One fastener does two jobs in a folding road sign: it is the hinge pin of each of the four legs, and it fixes the plastic lower side to the steel bar. Stacks are measured from under its head.

- **Leg:** a disc spring (10 × 4.2 × 0.6 mm, 500 N when pressed to within 0.06 mm of flat), a 2 mm leg, then 3.5 mm of zinc. The head goes down a 10.3 mm well, 3.5 mm deep above it.
- **Lower side:** 1.5 mm of steel bar, 3.9 mm of ABS and a 0.8 mm washer. An arm swings past 2 mm behind the bar, on the head's side.
- All holes are 4.2 to 4.3 mm wide. The bar's is a slot, 7.2 mm long, because the plastic grows more than the steel in heat.
- The leg joint must turn, and keep the spring pressed almost flat for life.
- Road salt and rain.
- Five per sign: 1,500,000 a year.

Both stacks come to about 6.2 mm, so a single length serves, and at 1.5 million a year cold heading is the natural process. The material is soft C10C steel, so that the tail can be rolled over, with black-passivated zinc against salt.

The shank is 4 mm. The tail has a 2.6 mm bore and rolls out to 6.4 mm, wide enough to hold over a 4.2 mm hole. At the bore, 500 N on 7.3 mm² is 69 MPa, so the spring's load is no strain on it.

The head is 9 mm across, which covers most of the spring and still drops freely down the well. It is 1.4 mm high and stays clear of the arm that passes 2 mm behind the bar.

CAD program (OpenSCAD, mm):

```openscad
// Leg rivet.

$fn = 96;

BLOCK_W = 31;
BLOCK_H = 9.6;
LEG_Y = 8.5;
SLOT_H = 2.3;
SLOT_DRAFT = 1.2;
LEG_W = 12;
LEG_T = 2;
LEG_OPEN = 108;
SPLAY = LEG_OPEN - 90;
STOP_X = LEG_W / 2 / cos(SPLAY) + (BLOCK_W / 2 - LEG_Y) * tan(SPLAY);  // from the rivet to the outer end of the leg's slot in the zinc, where the slot is SLOT_H high
JAW_Z = SLOT_H / 2 + STOP_X * tan(SLOT_DRAFT);  // from the middle of the zinc block's height down to the zinc under the leg, at the rivet
LEG_SPRING = [10, 4.2, 0.6];
FITTED = 0.06;
LEG_STACK = LEG_T + LEG_SPRING[2] + FITTED;  // from the rivet's head to the zinc under the leg
LEG_RIVET_GRIP = LEG_STACK + BLOCK_H / 2 - JAW_Z + 0.03;

// of a rivet's tail, in diameters
BORE = 0.65;
CURL_D = 1.6;
CURL_H = 0.2;

// The head's underside is z = 0. The hollow tail is rolled over.
module make_rivet(head_d, head_h, d, grip) {
    rise = head_h - head_h / 3;
    dome_r = (pow(head_d / 2, 2) + pow(rise, 2)) / (2 * rise);
    dome_angle = asin(head_d / 2 / dome_r);
    dome_steps = 16;

    curl_r = CURL_D * d / 2;
    curl_h = CURL_H * d;
    fillet_r = 0.75 * curl_h;
    fillet_steps = $fn / 4;

    bore_r = BORE * d / 2;

    rotate_extrude()
        polygon(concat(
            // dome and rim of the head
            [for (i = [0 : dome_steps])
                let (a = dome_angle * i / dome_steps)
                [dome_r * sin(a), head_h - dome_r + dome_r * cos(a)]],
            [[head_d / 2, 0]],
            // shank
            [[d / 2, 0], [d / 2, -grip]],
            // curl
            [[curl_r, -grip]],
            [for (i = [0 : fillet_steps])
                let (a = -90 * i / fillet_steps)
                [curl_r - fillet_r + fillet_r * cos(a),
                 -grip - curl_h + fillet_r + fillet_r * sin(a)]],
            // bore
            [[bore_r, -grip - curl_h],
             [bore_r, -grip + curl_h],
             [0, -grip + curl_h]]
        ));
}

make_rivet(head_d = 9, head_h = 1.4, d = 4, grip = LEG_RIVET_GRIP);
```
